This is the vessel of a single-use 2 L culture flask for orbital shakers. Medium must be visible.

Mating cap, measured down from the vessel's rim:
- A stop ridge lands on the rim at 93.2 to 94 mm diameter.
- A springy plug enters the mouth; its 92.2 mm sealing bead sits 5.7 to 6.2 mm down and needs 0.6 mm of squeeze.
- Internal thread: 95.5 mm crest, 97.5 mm root, 4 mm pitch, one start, right hand, 30° flanks, ridge centre from 16 to 8 mm down.
- The skirt, 101 mm inside, ends at 22.7 mm.

Requirements:
- Body 162 ± 1 mm, for a clamp 60 mm deep.
- 2 L below the neck; marks from 500 mL.
- Opening at least 75 mm; hand-hold 40 mm tall, at most 100 mm across.
- At most 315 g and 275 mm tall.
- 0.2 bar inside without rocking on the bench.
- Empties by 150° of tilt.
- 121 °C, open.
- 50,000 a year.

A clear, light vessel that stands 121 °C points to polycarbonate. Its closed shape is blown in a two-part mould. The bead needs a truer bore than blowing gives, so the mouth is then turned to 91.6 mm, with a 3.5 mm coned lead-in, and the rim is faced.

The thread is 97 mm over a 95 mm tube, low and rounded so that it blows cleanly.

The wall is 2 mm, or 1.7 mm and less in the turned mouth: 1,160 cm² × 0.2 cm × 1.2 g/cm³ = 278 g. Pressure would push a flat floor onto the bench, so the floor is a vault 5 mm high between two flat feet. It runs out along the mould's pull, so it releases without a base insert, and it lifts the trimmed pinch-off seam clear.

The 90 mm neck is straight for 45 mm, with a ring above it to stop the hand. The ring's hollow slopes 25° from upright and the shoulder 45°, so both drain by 135° of tilt. The scale is raised 0.25 mm and doesn't notch the wall.

The part in CadQuery (millimetres):

```python
"""Flask, standing on z = 0 with its mouth up. Its rim is at RIM_Z, 251.2 mm up; HEIGHT is with the cap on."""

import math
import cadquery as cq

HEIGHT = 253.5
WALL = 2
BASE_D = 162  # sits in a 2 L shaker clamp
HEEL_R = 28
BELT_Z = 45
BELT_R = 20
CONE_ANGLE = 8.5
SHOULDER_Z = 136
SHOULDER_ANGLE = 45
SHOULDER_R = 25
NECK_D = 90
NECK_R = 20
FLARE_ANGLE = 45
FLARE_R = 12
RING_D = 101.5
RING_H = 3
RING_R = 4
RING_ANGLE = 25  # of its upper side: the hollow behind it empties before the shoulder does
PUSH_UP_H = 5
PUSH_UP_W = 86
FOOT_R = 8
SCALE_TURN = 23  # from the front
LONG_TICKS = range(500, 2501, 500)
SHORT_TICKS = range(500, 1500, 100)  # mL
LONG_TICK = 11
SHORT_TICK = 6
TICK_W = 1
TICK_H = 0.25
FINISH_D = 95
PITCH = 4
TURNS = 1.75
THREAD_START = 45  # keeps both ends off the mould's parting
THREAD_DEPTH = 1  # low, so that it blows cleanly
THREAD_W = 2.2  # at its foot
THREAD_R = 0.4
FLANK_ANGLE = 30
RUN_OUT_R = 6
RUN_OUT_ANGLE = 40
LAND_H = 7.5  # from the rim to the thread
RIM_BREAK = 0.2
BORE_D = 91.6  # sized after blowing, for the plug to seal in
BORE_LEAD = 0.3  # a side
BORE_LEAD_H = 3.5
CAP_H = 25
CAP_WALL = 2
RING_DROP = 2.5  # from the skirt's edge to the ring's outer corner
SEAT_H = 0.3
CAP_Z = HEIGHT - CAP_H
RIM_Z = HEIGHT - CAP_WALL - SEAT_H
RING_Z = CAP_Z - RING_DROP
THREAD_Z = RIM_Z - LAND_H - TURNS * PITCH  # the neck thread's lower end; the tube runs on below it, so the rim seats first


def tan(degrees):
    return math.tan(math.radians(degrees))


def rounded_outline(corners):
    """A face through corners (r, z), or (r, z, radius) where they are rounded."""
    points = [corner[:2] for corner in corners]
    outline = cq.Sketch().polygon(points + points[:1])
    for r, z, *radius in corners:
        if radius:
            outline = outline.vertices(cq.selectors.NearestToPointSelector((r, z, 0))).fillet(*radius).reset()
    return outline


def inset_corners(corners, inset):
    """The corners of an outline that starts and ends on the axis, moved inward by inset, with their radii."""
    moved = [(0, corners[0][1] + inset)]
    for (r0, z0, *_), (r, z, *radius), (r1, z1, *_) in zip(corners, corners[1:], corners[2:]):
        before, after = math.atan2(z - z0, r - r0), math.atan2(z1 - z, r1 - r)
        mean, turn = (before + after) / 2, after - before
        reach = inset / math.cos(turn / 2)
        moved.append((r - reach * math.sin(mean), z + reach * math.cos(mean),
                      *(size - math.copysign(1, turn) * inset for size in radius)))
    return moved + [(0, corners[-1][1] - inset)]


def thread(foot, way, z, turns):
    """A ridge that winds up from z on a wall of radius foot, outside (way 1) or inside (-1), and runs out into the wall at both ends."""
    crest, sunk = foot + way * THREAD_DEPTH, foot - way * THREAD_R
    narrow, wide = (THREAD_W / 2 - height * tan(FLANK_ANGLE) for height in (THREAD_DEPTH, -THREAD_R))
    section = rounded_outline([(sunk, z - wide), (crest, z - narrow, THREAD_R), (crest, z + narrow, THREAD_R), (sunk, z + wide)])
    helix = cq.Wire.makeHelix(PITCH, turns * PITCH, foot, cq.Vector(0, 0, z))
    ridge = cq.Workplane("XZ").placeSketch(section).sweep(helix, isFrenet=True)
    pivot = foot - way * RUN_OUT_R
    for turn, sense in ((0, -way), (turns, way)):
        run_out = (
            cq.Workplane("XZ")
            .placeSketch(section)
            .revolve(RUN_OUT_ANGLE, (pivot, 0, 0), (pivot, sense, 0))
            .rotate((0, 0, 0), (0, 0, 1), 360 * turn)
            .translate((0, 0, turn * PITCH))
        )
        ridge = ridge.union(run_out)
    return ridge.rotate((0, 0, 0), (0, 0, 1), THREAD_START)


def flask_solid(inset=0):
    """The flask's body as a solid, inset from the outside."""
    base, neck, ring, finish = (d / 2 for d in (BASE_D, NECK_D, RING_D, FINISH_D))
    shoulder = base - (SHOULDER_Z - BELT_Z) * tan(CONE_ANGLE)
    vault = PUSH_UP_H / 2 + PUSH_UP_W ** 2 / (8 * PUSH_UP_H)
    corners = [
        (0, 0), (base, 0, HEEL_R), (base, BELT_Z, BELT_R), (shoulder, SHOULDER_Z, SHOULDER_R),
        (neck, SHOULDER_Z + (shoulder - neck) / tan(SHOULDER_ANGLE), NECK_R),
        (neck, RING_Z - RING_H - (ring - neck) / tan(FLARE_ANGLE), FLARE_R),
        (ring, RING_Z - RING_H, RING_R), (ring, RING_Z, RING_R),
        (finish, RING_Z + (ring - finish) / tan(RING_ANGLE), RING_R), (finish, RIM_Z + inset), (0, RIM_Z + inset)]
    outline = rounded_outline(inset_corners(corners, inset))
    push_up = cq.Workplane("YZ").center(0, PUSH_UP_H - vault).circle(vault + inset).extrude(BASE_D, both=True)
    return (
        cq.Workplane("XZ")
        .placeSketch(outline)
        .revolve(360, (0, 0, 0), (0, 1, 0))
        .cut(push_up)
        .faces("%CYLINDER")
        .faces("<Z")
        .edges()
        .fillet(FOOT_R - inset)
    )


def level(room, ml):
    """The height to which so many millilitres fill the room."""
    low, high = 0, RIM_Z
    while high - low > 0.1:
        z = (low + high) / 2
        below = cq.Workplane("XY").box(BASE_D, BASE_D, z, centered=(True, True, False))
        filled = room.intersect(below).val().Volume() / 1000
        low, high = (z, high) if filled < ml else (low, z)
    return round(z, 1)


def flask_form():
    """The flask's outside as a solid, with scale and thread."""
    room = flask_solid(WALL)
    lengths = dict.fromkeys(SHORT_TICKS, SHORT_TICK) | dict.fromkeys(LONG_TICKS, LONG_TICK)
    ticks = {level(room, ml): length for ml, length in lengths.items()}
    scale = (  # the line that joins the ticks
        cq.Workplane("XZ")
        .center(0, (min(ticks) + max(ticks)) / 2)
        .rect(TICK_W, max(ticks) - min(ticks) + TICK_W)
        .extrude(BASE_D)
    )
    for z, length in ticks.items():
        scale = scale.union(cq.Workplane("XZ").center(length / 2, z).rect(length, TICK_W).extrude(BASE_D))
    scale = scale.rotate((0, 0, 0), (0, 0, 1), SCALE_TURN).intersect(flask_solid(-TICK_H))
    return flask_solid().union(scale).union(thread(FINISH_D / 2, 1, THREAD_Z, TURNS))


bore = BORE_D / 2
bore_cut = (  # one smooth bore behind seal and thread, with its lead-in
    cq.Workplane("XZ")
    .polyline([(0, CAP_Z), (bore, CAP_Z), (bore, RIM_Z - BORE_LEAD_H), (bore + BORE_LEAD, RIM_Z), (0, RIM_Z)])
    .close()
    .revolve(360, (0, 0, 0), (0, 1, 0))
)
flask = (
    flask_form()
    .cut(flask_solid(WALL))  # one even wall, hollow behind the ring
    .cut(bore_cut)
    .faces(">Z")
    .edges(cq.selectors.RadiusNthSelector(-1))
    .chamfer(RIM_BREAK)
)

result = flask
```
